The upper part of a boom machine is turned by a gearbox whose output gear runs on a toothed slewing ring.

- Ring: outside teeth, module 6, 140 teeth, 20° pressure angle, 60 mm face, teeth thinned by 0.3 mm at the pitch circle.
- Centre distance: 483 mm.
- Gearbox shaft: straight-sided splines 8 x 46 x 54 to ISO 14, centred on the 46 mm core, with a 64 mm shoulder above. A 70 mm washer and an M12 bolt hold the gear from below.
- Largest slewing torque at the ring: 16 kN m, both ways, with frequent starts.
- Slow running, greased, open to dust and spray.
- Quantity: 40 a year.

The centre distance fixes the count: 2 x 483 / 6 - 140 = 21 teeth, enough to avoid undercut. At the ring's 420 mm pitch radius, 16 kN m is a tooth force of 38 kN, and 2.4 kN m on the shaft.

Over a 60 mm face that bends the tooth root with about 320 MPa. With frequent reversals and poor lubrication I want a hard flank on a tough core, so I choose case-hardened 16MnCr5. The blank is turned, the splines broached, the teeth hobbed, and the gear hardened. The 46 mm bore is ground last, because hardening distorts it and it centres the gear.

The hob leaves a full root fillet. The teeth are thinned by 0.3 mm like the ring's, so the pair has clearance when the ring runs slightly out of true. Between tooth root and spline 28.5 mm of metal remain. The tooth ends are chamfered 0.6 mm.

CAD program (FreeCAD, mm):

```python
"""Pinion."""

import math
import FreeCAD as App
import Part
from FreeCAD import Vector

MODULE = 6
PINION_TEETH = 21
FACE = 60
BACKLASH = 0.3
SPLINES, PINION_BORE, SPLINE_TIP, SPLINE_WIDTH = 8, 46, 54, 9  # straight-sided splines to ISO 14, medium series


def gear_flank(teeth, count):
    """Radius and half the tooth's angle from root to tip: the fillet that the hob's tip leaves, then the involute at 20 degrees."""
    pitch, angle, tip_round = MODULE * teeth / 2, math.radians(20), 0.3 * MODULE
    sunk = 1.25 * MODULE - tip_round
    centre = (math.pi * MODULE + 2 * BACKLASH) / 4 - sunk * math.tan(angle) - tip_round / math.cos(angle)
    involute = lambda r: math.tan(a := math.acos(pitch * math.cos(angle) / r)) - a
    points = []
    for k in range(count + 1):
        normal = math.pi / 2 - (math.pi / 2 - angle) * k / count
        x, y = sunk / math.tan(normal) + tip_round * math.cos(normal), pitch - sunk - tip_round * math.sin(normal)
        points.append((math.hypot(x, y), math.pi / teeth - math.atan2(x, y) + (sunk / math.tan(normal) - centre) / pitch))
    radii = [points[-1][0] + (pitch + MODULE - points[-1][0]) * (k + 1) / count for k in range(count)]
    return points + [(r, (math.pi * MODULE - 2 * BACKLASH) / 4 / pitch + involute(pitch) - involute(r)) for r in radii]


def gear(teeth):
    """A spur gear's section, with a tooth on +x."""
    flank = gear_flank(teeth, 6)

    def tooth(k, s):
        angles = [(r, s * a + 2 * math.pi * k / teeth) for r, a in flank[::-s]]
        return [Vector(r * math.cos(a), r * math.sin(a), 0) for r, a in angles]

    edges = []
    for k in range(teeth):
        for points, after in ((tooth(k, -1), tooth(k, 1)), (tooth(k, 1), tooth(k + 1, -1))):
            curve = Part.BSplineCurve()
            curve.interpolate(points)
            edges += [curve.toShape(), Part.LineSegment(points[-1], after[0]).toShape()]
    return Part.Face(Part.Wire(edges))


def splines(core, tip, width, fillet=0.5):
    """The section of a splined shaft or bore."""
    # half a spline, from the core to the tip, with the fillet's middle as third point
    y = width / 2 - fillet
    x = math.sqrt((tip / 2 - fillet) ** 2 - y ** 2)
    lean = math.atan2(y, x)
    middle = (math.pi / 2 + lean) / 2
    half = [
        (math.sqrt(core ** 2 - width ** 2) / 2, width / 2),
        (x, width / 2),
        (x + fillet * math.cos(middle), y + fillet * math.sin(middle)),
        (tip / 2 * math.cos(lean), tip / 2 * math.sin(lean)),
    ]
    step = math.pi / SPLINES
    following = 2 * step - math.asin(width / core)
    edges = []
    for k in range(SPLINES):
        turn = App.Rotation(Vector(0, 0, 1), (2 * k + 1) * 180 / SPLINES)
        low = [turn.multVec(Vector(px, -py, 0)) for px, py in half]
        high = [turn.multVec(Vector(px, py, 0)) for px, py in half]
        top = turn.multVec(Vector(tip / 2, 0, 0))
        gap = turn.multVec(Vector(core / 2 * math.cos(step), core / 2 * math.sin(step), 0))
        end = turn.multVec(Vector(core / 2 * math.cos(following), core / 2 * math.sin(following), 0))
        edges += [
            Part.LineSegment(low[0], low[1]).toShape(),
            Part.Arc(low[1], low[2], low[3]).toShape(),
            Part.Arc(low[3], top, high[3]).toShape(),
            Part.Arc(high[3], high[2], high[1]).toShape(),
            Part.LineSegment(high[1], high[0]).toShape(),
            Part.Arc(high[0], gap, end).toShape(),
        ]
    return Part.Face(Part.Wire(edges))


edge = 0.6
axis = Vector(0, 0, 1)

# chamfered round, its seam turned into a tooth gap
blank = Part.makeCylinder((MODULE * (PINION_TEETH + 2) + 0.1) / 2, FACE)
blank = blank.makeChamfer(edge, [e for e in blank.Edges if isinstance(e.Curve, Part.Circle)])
blank = blank.rotated(Vector(0, 0, 0), axis, 180 / PINION_TEETH)

pinion = gear(PINION_TEETH).extrude(Vector(0, 0, FACE)).common(blank)
pinion = pinion.cut(splines(PINION_BORE, SPLINE_TIP, SPLINE_WIDTH).extrude(Vector(0, 0, FACE)))

# chamfers of the bore, their seams turned into a spline
for z, direction in ((-edge, axis), (FACE + edge, Vector(0, 0, -1))):
    cone = Part.makeCone(PINION_BORE / 2 + 2 * edge, PINION_BORE / 2 - edge, 3 * edge, Vector(0, 0, z), direction)
    pinion = pinion.cut(cone.rotated(Vector(0, 0, 0), axis, 180 / SPLINES))

result = pinion
Part.show(result)
```
